A clear camera dome sits on the flat top of a robot's lamp housing and must be held down evenly onto an O-ring that pushes it up by 0.5 mm before it closes. From the dome's axis and that flat top, the dome measures 105 mm across above a flange of 114 mm diameter and 2.5 mm thickness, and the housing offers six M3 threads on a 123 mm circle, the first at 20° from the front. The camera, 43 mm up on the axis, looks 20° below level, so nothing should rise above 15 mm within a radius of 70 mm; the ring lives in mud, sun and water to 1.5 m, and 12 are made a year.

Acrylic cracks when it is screwed through or pinched at points, so the ring bears on the whole flange and its screws pass outside it. Water presses the dome down, which leaves the ring only the O-ring's force to carry. On dry land the air sealed in the housing adds to it: warmed by 40 K, it gains 14 kPa and lifts the dome with about 120 N, or 20 N a screw. PA12, printed flat and painted, is enough. It needs no sealing, because it lies outside the O-ring.

A recess 114.6 mm across takes the flange. If it were exactly as deep as the flange's 2.5 mm, the ring would meet the housing just as the flange does, and further tightening wouldn't load the acrylic. But a print strays by about 0.25 mm: too shallow a recess lets the screws clamp the flange, and too deep a one takes half of the O-ring's 0.5 mm. The foot is therefore drawn 0.5 mm longer, which makes the recess 3 mm deep: even printed 0.25 mm too shallow, it takes a flange of up to 2.75 mm. After painting, the foot is rubbed down flat until the recess is 0 to 0.1 mm deeper than the dome's own flange. The heights below are those above the housing, once that is done for a 2.5 mm flange. The bore of 105.6 mm clears the dome by 0.3 mm all round.

The screws are 61.5 mm apart, and between them the ring must not bow. Its inner edge therefore rises to 9 mm, with 6.5 mm of plastic above the flange, and stays below the camera's view. Outside, it drops to a flat 5 mm seat for the screw heads. The outer edge, at 134 mm diameter, is chamfered by 2 mm.

The model, in build123d:

```python
"""Dome ring."""

from math import cos, radians, sin
from build123d import *

CLEAR = {2: 2.4, 2.5: 2.9, 3: 3.4, 4: 4.5, 5: 5.5}  # holes for screws
DOME_R = 52.5
DOME_FLANGE = (57, 2.5)
DOME_RING_R = 67
DOME_RING_HEIGHT = 9
DOME_RING_SEAT = 5
DOME_RING_PCD = 123
DOME_RING_STOCK = 0.5  # under the foot, which is rubbed down to suit the dome's own flange
ON_FLOOR = (Align.CENTER, Align.CENTER, Align.MIN)
CUT = Mode.SUBTRACT


def polar(r, angle):
    return r * cos(radians(angle)), r * sin(radians(angle))


def circle_of(d, count, first=0):
    return [polar(d / 2, first + k * 360 / count) for k in range(count)]


def rod(d, z0, z1, mode=Mode.ADD):
    with Locations((0, 0, min(z0, z1))):
        Cylinder(d / 2, abs(z1 - z0), align=ON_FLOOR, mode=mode)


def rods(places, d, z0, z1, mode=Mode.ADD):
    with Locations(*places):
        rod(d, z0, z1, mode)


def holes(places, d, z0, z1):
    rods(places, d, z0, z1, CUT)


def turn(points, mode=Mode.ADD):
    """Revolves a half section, given as radius and height, about z."""
    with BuildSketch(Plane.XZ) as half:
        Polygon(*points, align=None)
    revolve(half.sketch, Axis.Z, mode=mode)


RING_SCREWS = circle_of(DOME_RING_PCD, 6, 20)

bore, flange = DOME_R + 0.3, DOME_FLANGE[0] + 0.3
with BuildPart() as p:
    turn([(bore, DOME_FLANGE[1]), (bore, DOME_RING_HEIGHT), (bore + 3, DOME_RING_HEIGHT), (flange + 0.7, DOME_RING_SEAT), (DOME_RING_R - 2, DOME_RING_SEAT), (DOME_RING_R, DOME_RING_SEAT - 2), (DOME_RING_R, -DOME_RING_STOCK), (flange, -DOME_RING_STOCK), (flange, DOME_FLANGE[1])])
    holes(RING_SCREWS, CLEAR[3], -DOME_RING_STOCK, DOME_RING_HEIGHT)

result = p.part
```
